Design the link between shoulder and elbow of a small robot arm. The shoulder axis is at x 0, the elbow axis at x 115, both along y.

The two joints are alike. At +y a servo horn shows its flat face at y 21.5. Its arm is 1.5 mm thick and 19.4 mm long, points toward the other axis, and has a screw hole 12 mm out. It tapers from a 6.9 mm hub to a 4 mm tip, and round the shaft its face has a cup 4.2 mm wide and 0.4 mm deep. A 2 mm screw enters the shaft through the link. At −y a 4.6 mm pin carries the link, with the underside of its head at y −22.9. The joint's frame begins at y −16.8.

The horns are already on their servos when the link is fitted. The shoulder's frame reaches 23.3 mm from its axis. The forearm, 12.2 mm deep, folds to 30° from the link. Two flat leads, 3.3 × 1.1 mm, run from elbow to shoulder.

A servo can stall at 0.18 N m. We build 50 a year.

The link has to reach round a frame at each end, so it is a double fork: two plates 13 × 2 mm, 45.2 mm over the outside at the axes and 19.6 mm at the waist. I print it in PLA on edge, with the layers running along both plates.

Each horn sits in a recess 0.9 mm deep, which leaves 1.1 mm. Even a whole plate of that thickness would see only 177 / (1.1 × 13² / 6) = 5.7 MPa at stall.

To get past a fitted horn, the link must shift sideways by more than 0.9 mm. The boss behind each pin eye therefore stops 1.5 mm short of the frame. It also limits how far the fork can be squeezed.

Four rungs, 25 and 46 mm from each axis, tie the plates together at the bends. The first clears the shoulder frame by 0.8 mm. Windows of 11 × 9 mm pass the leads, and the lowest rung is open to one side. The eyes are drilled to 4.8 mm.

CAD program (FreeCAD, mm):

```python
"""Upper arm."""

import math
import FreeCAD as App
import Part
from FreeCAD import Vector

EAR_Z = 16
HORN_Z = 26.6  # on the servo
HORN_HUB_D = 6.9
HORN_H = 3.7
HORN_REACH = 19.4
HORN_TIP_D = 4
HORN_CUP_D, HORN_CUP = 4.2, 0.4
HORN_HOLES = (7.2, 9.6, 12, 14.4, 16.8)
HORN_TOP = HORN_Z + HORN_H
HORN_CLEAR = 1.6
HORN_SCREW_R = HORN_HOLES[2]
SCREW_CLEAR = 2.2
HORN_PLAY = 0.2
PIVOT_PLAY = 0.1
LEAD_IN = 0.3
PIN_D = 4.6
EYE_D = PIN_D + 2 * PIVOT_PLAY
FRAME_NEAR = -16.8
FRAME_SEAT = 7.2
SERVO_Y = FRAME_SEAT - EAR_Z
UPPER_L, PLATE_W, PLATE_T, FORK_W, WAIST_W = 115, 13, 2, 45.2, 19.6
FORK_L, WAIST_X = 25, 46
RUNGS = (FORK_L, WAIST_X, UPPER_L - WAIST_X, UPPER_L - FORK_L)
RUNG_T = 1.8
RUNG_WINDOW, RUNG_CORNER, RUNG_BAR = (11, 9), 1, 3.5  # for the leads; the lowest is open to the rear
FORK_GAP, EYE_BOSS_D = 1.5, 12  # a boss behind each eye stops the plate on the frame when the fork is squeezed
EYE_BOSS_H = FORK_W / 2 - PLATE_T + FRAME_NEAR - FORK_GAP
X, Y, Z = Vector(1, 0, 0), Vector(0, 1, 0), Vector(0, 0, 1)


def polar(r, degrees):
    return r * math.cos(math.radians(degrees)), r * math.sin(math.radians(degrees))


def horn_outline(play=0.0, z=0.0):
    """The hub with a tapered arm along +x."""
    hub, tip = HORN_HUB_D / 2 + play, HORN_TIP_D / 2 + play
    length = HORN_REACH - HORN_TIP_D / 2
    touch = math.degrees(math.acos((hub - tip) / length))
    x, y = polar(tip, touch)
    hub_left, hub_right = Vector(*polar(hub, touch), z), Vector(*polar(hub, -touch), z)
    tip_left, tip_right = Vector(length + x, y, z), Vector(length + x, -y, z)
    return Part.Wire([
        Part.Arc(hub_left, Vector(-hub, 0, z), hub_right).toShape(),
        Part.LineSegment(hub_right, tip_right).toShape(),
        Part.Arc(tip_right, Vector(length + tip, 0, z), tip_left).toShape(),
        Part.LineSegment(tip_left, hub_left).toShape(),
    ])


def horn_recess(depth, play=HORN_PLAY):
    """The room for a horn from z = 0 upward, with a lead-in at its mouth."""
    recess = Part.Face(horn_outline(play)).extrude(Z * depth)
    mouth = Part.makeLoft([horn_outline(play + LEAD_IN), horn_outline(play, LEAD_IN)], True, True)
    return recess.fuse(mouth).removeSplitter()


def plan_prism(side, height):
    """The area between that side and its mirror image, extruded evenly about z = 0."""
    points = [Vector(x, -y, -height / 2) for x, y in side]
    points += [Vector(x, y, -height / 2) for x, y in reversed(side)]
    return Part.Face(Part.makePolygon(points + points[:1])).extrude(Z * height)


def rung_opening(x, length, height, z=0):
    """An opening with rounded corners from x onward, centred on that z."""
    width = RUNG_WINDOW[0]
    box = Part.makeBox(length, width, height, Vector(x, -width / 2, z - height / 2))
    return box.makeFillet(RUNG_CORNER, [e for e in box.Edges if e.BoundBox.XLength > 0.1])


fork, waist, past, horn_y = FORK_W / 2, WAIST_W / 2, PLATE_W, SERVO_Y + HORN_TOP
side = list(zip((-past, *RUNGS, UPPER_L + past), (fork, fork, waist, waist, fork, fork)))

# the outside: cranked in plan, round at both eyes, edges broken
r = PLATE_W / 2
a, b = Vector(0, -FORK_W, -r), Vector(UPPER_L, -FORK_W, -r)
c, d = Vector(UPPER_L, -FORK_W, r), Vector(0, -FORK_W, r)
slot = Part.Wire([
    Part.LineSegment(a, b).toShape(),
    Part.Arc(b, Vector(UPPER_L + r, -FORK_W, 0), c).toShape(),
    Part.LineSegment(c, d).toShape(),
    Part.Arc(d, Vector(-r, -FORK_W, 0), a).toShape(),
])
arm = plan_prism(side, PLATE_W).common(Part.Face(slot).extrude(Y * (2 * FORK_W))).removeSplitter()
arm = arm.makeChamfer(LEAD_IN, [e for e in arm.Edges if e.BoundBox.XLength > 0.1])

# two plates remain, with a rung at each crank
shift = PLATE_T * math.tan(math.atan2(fork - waist, WAIST_X - FORK_L) / 2)
shifts = (0, -shift, -shift, shift, shift, 0)
room = plan_prism([(x + dx, y - PLATE_T) for (x, y), dx in zip(side, shifts)], 2 * PLATE_W)
for x in RUNGS:
    room = room.cut(Part.makeBox(RUNG_T, FORK_W, 2 * PLATE_W, Vector(x - RUNG_T / 2, -fork, -PLATE_W)))
arm = arm.cut(room)

# the leads' notch in the lowest rung, and their windows in the others
arm = arm.cut(rung_opening(RUNGS[0] - RUNG_T, 2 * RUNG_T, PLATE_W, RUNG_BAR))
arm = arm.cut(rung_opening(RUNGS[1] - RUNG_T, UPPER_L - RUNGS[1], RUNG_WINDOW[1]))

recess = horn_recess(horn_y - fork + PLATE_T)
for x, direction in ((0, 0), (UPPER_L, 180)):
    # near plate: the pin's eye with its boss
    arm = arm.fuse(Part.makeCone(EYE_BOSS_D / 2, EYE_BOSS_D / 2 - EYE_BOSS_H, EYE_BOSS_H,
                                 Vector(x, PLATE_T - fork, 0), Y)).removeSplitter()
    arm = arm.cut(Part.makeCylinder(EYE_D / 2, PLATE_T + EYE_BOSS_H + 1, Vector(x, -fork, 0), Y))
    arm = arm.cut(Part.makeCone(EYE_D / 2 + LEAD_IN, EYE_D / 2, LEAD_IN, Vector(x, -fork, 0), Y))
    # far plate: the horn's recess, a spigot that fills the horn's cup under the arm screw, and both screws' holes
    place = App.Placement(Vector(x, fork - PLATE_T, 0), App.Rotation(X, -90) * App.Rotation(Z, direction))
    arm = arm.cut(recess.transformed(place.toMatrix()))
    arm = arm.fuse(Part.makeCylinder(HORN_CUP_D / 2 - HORN_PLAY, HORN_CUP,
                                     Vector(x, horn_y - HORN_CUP, 0), Y)).removeSplitter()
    arm = arm.cut(Part.makeCylinder(SCREW_CLEAR / 2, PLATE_T, Vector(x, fork - PLATE_T, 0), Y))
    screw_x = x + polar(HORN_SCREW_R, direction)[0]
    arm = arm.cut(Part.makeCylinder(HORN_CLEAR / 2, PLATE_T, Vector(screw_x, fork - PLATE_T, 0), Y))

result = arm.removeSplitter()
Part.show(result)
```
